In a robot's wrist drive a 16-tooth motor pulley turns a countershaft at a third of its speed through a 3GT belt 9 mm wide; this is the driven pulley. It sits on the shaft's flange, 26 mm across and 4 mm thick, whose top is the datum, over a 9.98 mm stub 3 mm high, with four M3 threads on a 19 mm circle. The belt's middle runs 1.75 mm above the datum. Another belt passes close below, guided by the flange's underside, and must never touch this pulley. Torque peaks at 2.3 N·m; the yearly need is 1,200.

A third of the speed means 48 teeth, 45 mm across. Turning it from 6061 toothed bar saves cutting teeth, and boring true to the teeth keeps the belt's tension even.

The 10.5 mm face gives the 9 mm belt some play. A 27 mm recess, 3.5 mm deep, lets the pulley sink over the shaft's flange. The flange then stands 0.5 mm proud below, so the other belt meets its smooth face and not these teeth.

The web left is 3 mm thick and lies almost under the belt's middle, so the pull hardly tips it. A second recess, 4 mm deep, hides the screw heads. With about 3 kN in each, the four M3 grip with 4 x 3,000 x 0.15 x 9.5 mm = 17 N·m, against 2.3. The 10 mm bore centres on the stub.

The part in CadQuery (millimetres):

```python
"""Counter pulley. Screwed to the countershaft's flange: the four screws grip with 17 N m, against 2.3 at the roll's peak.

z = 0 is the pulley's lower face, 3.5 below the top of the shaft's flange. OUTPUT_BELT_Z, INPUT_BELT_Z, SHAFT_FLANGE_Z and SHAFT_FACE are heights in the robot, from the floor.
"""

from math import pi
import cadquery as cq

CLEAR = {3: 3.4, 4: 4.5, 5: 5.5, 6: 6.6, 8: 9}
EDGE = 0.3
BELT_PITCH = 3
CORD_LINE = 0.38
GROOVE_DEEP, GROOVE_R, GROOVE_ENTRY_R = 1.17, 0.92, 0.3
COUNTER_TEETH = 48
OUTPUT_BELT_Z = 215
INPUT_BELT_Z = 228.5
FACE_W, OUTPUT_FACE_W = 10.5, 13
SHAFT_FLANGE_Z = OUTPUT_BELT_Z + OUTPUT_FACE_W  # the countershaft's flange keeps the output belt off the counter pulley and the input belt
JOURNAL = 10
SHAFT_FLANGE_D = 26
SHAFT_FLANGE_T = 4
COUNTER_CIRCLE = 19
COUNTER_WEB = 3
COUNTER_RECESS_D = SHAFT_FLANGE_D + 1


def pitch_r(teeth):
    return teeth * BELT_PITCH / (2 * pi)


def tip_r(teeth):
    return pitch_r(teeth) - CORD_LINE


def toothed(teeth):
    """Outline of a 3GT pulley, with a groove on +x: a round root, and a radius into each tip."""
    r = tip_r(teeth)
    return (
        cq.Sketch()
        .circle(r)
        .parray(r - GROOVE_DEEP + GROOVE_R, 0, 360, teeth)
        .circle(GROOVE_R, mode="s")
        .reset()
        .vertices()
        .fillet(GROOVE_ENTRY_R)
        .reset()
    )


SHAFT_FACE = SHAFT_FLANGE_Z + SHAFT_FLANGE_T
COUNTER_SEAT = SHAFT_FACE - INPUT_BELT_Z
COUNTER_SCREW_Z = COUNTER_SEAT + COUNTER_WEB

pulley = cq.Workplane("XY").placeSketch(toothed(COUNTER_TEETH)).extrude(FACE_W)

# recesses above and below the web
pulley = pulley.faces(">Z").workplane(origin=(0, 0, 0)).hole(COUNTER_RECESS_D, FACE_W - COUNTER_SCREW_Z)
pulley = pulley.faces("<Z").workplane(origin=(0, 0, 0)).hole(COUNTER_RECESS_D, COUNTER_SEAT)

# journal bore, with a lead-in from below
pulley = (
    pulley.faces("<Z").workplane(origin=(0, 0, 0)).hole(JOURNAL)
    .edges(
        cq.selectors.BoxSelector(
            (-JOURNAL, -JOURNAL, COUNTER_SEAT - EDGE),
            (JOURNAL, JOURNAL, COUNTER_SEAT + EDGE),
            boundingbox=True,
        )
    )
    .chamfer(EDGE)
)

# screw holes
pulley = (
    pulley.faces(">Z").workplane(origin=(0, 0, 0))
    .polarArray(COUNTER_CIRCLE / 2, 45, 360, 4)
    .hole(CLEAR[3])
)

result = pulley
```
